Each end of a moving gantry wears a decorative cap. Design the piece that holds the cap to the hood behind it. The cap must come off with a screwdriver, and no screws may show from the side.

Zero is the hood's flat end face, at the cap's mid-height and mid-length. Inside, the cap is 228 mm high, 51 mm deep and 499 mm long. Its screws are M4, from below, 17 mm out from the hood, at the middle and 180 mm to either side. Two M6 screws hold hood and cleat to the beam. They lie 23.5 mm toward the front, one 80 mm below and one 43 mm above zero.

The same piece serves both gantry ends, turned half round about the vertical. The cap weighs about 1.2 kg and is shaken at 1 g. 600 a year.

The cap slips over a channel and is screwed to it from underneath, where nobody sees the heads. The channel is laser-cut and bent from 3 mm 5052 aluminium, then welded to the aluminium hood.

It is 226 mm high outside. In a 228 mm cap that leaves 2 mm, all at the top, because the lower flange rests on the cap's floor where the screws pull. Both parts are painted, which takes about 0.3 mm, and each can come out of the bending press 0.5 mm off, so 0.7 mm is left at worst. A gap of 0.5 mm would be up to 0.8 mm short, and some caps wouldn't slip on. The flanges are 28 mm deep, which puts the screw line at 17 mm well inside them. At 420 mm long it supports most of the cap and stays clear of its ends.

Three 5.4 mm holes in the lower flange take pressed-in M4 nuts. The load of 12 N at 1 g is nothing to them, but a loose cap would rattle.

The web has four 6.6 mm holes where two are used. They mirror about the middle, so the piece fits either gantry end.

The part in OpenSCAD (millimetres):

```openscad
// Cap cleat. A channel on the end hood, over which the cap slips.

$fn = 96;
eps = 0.01;

SHEET = 2;
CLEAR_6 = 6.6;
CLINCH_HOLE_4 = 5.4;

BEAM_END_HOLES = [for (z = [944, 1067]) [133, z]];
CAP_Y = [-95, 408];
CAP_Z = [908, 1140];
CLEAT = [28, 420];
CLEAT_HOLES = [-180, 0, 180];

thick = 3;
bend = 2 * thick;  // outer radius
half = (CAP_Z[1] - CAP_Z[0]) / 2 - SHEET;
top = half - 2;  // 2 free at the top, for paint and bending
middle_y = (CAP_Y[0] + CAP_Y[1]) / 2;
middle_z = (CAP_Z[0] + CAP_Z[1]) / 2;


// The channel's outline, moved inwards; it runs on past the open side.
module outline(inset, radius) {
    offset(r = radius) offset(delta = -radius)
        translate([inset, -half + inset])
            square([CLEAT[0] + 2 * bend, top + half - 2 * inset]);
}

module profile() {
    intersection() {
        difference() {
            outline(0, bend);
            outline(thick, bend - thick);
        }
        translate([-1, -half - 1])
            square([CLEAT[0] + 1, top + half + 2]);
    }
}

difference() {
    rotate([90, 0, 0])
        linear_extrude(height = CLEAT[1], center = true)
            profile();

    for (y = CLEAT_HOLES)
        translate([17, y, -half - eps])
            cylinder(d = CLINCH_HOLE_4, h = thick + 2 * eps);

    for (spot = BEAM_END_HOLES, side = [-1, 1])
        translate([-eps, side * (spot[0] - middle_y), spot[1] - middle_z])
            rotate([0, 90, 0])
                cylinder(d = CLEAR_6, h = thick + 2 * eps);
}
```
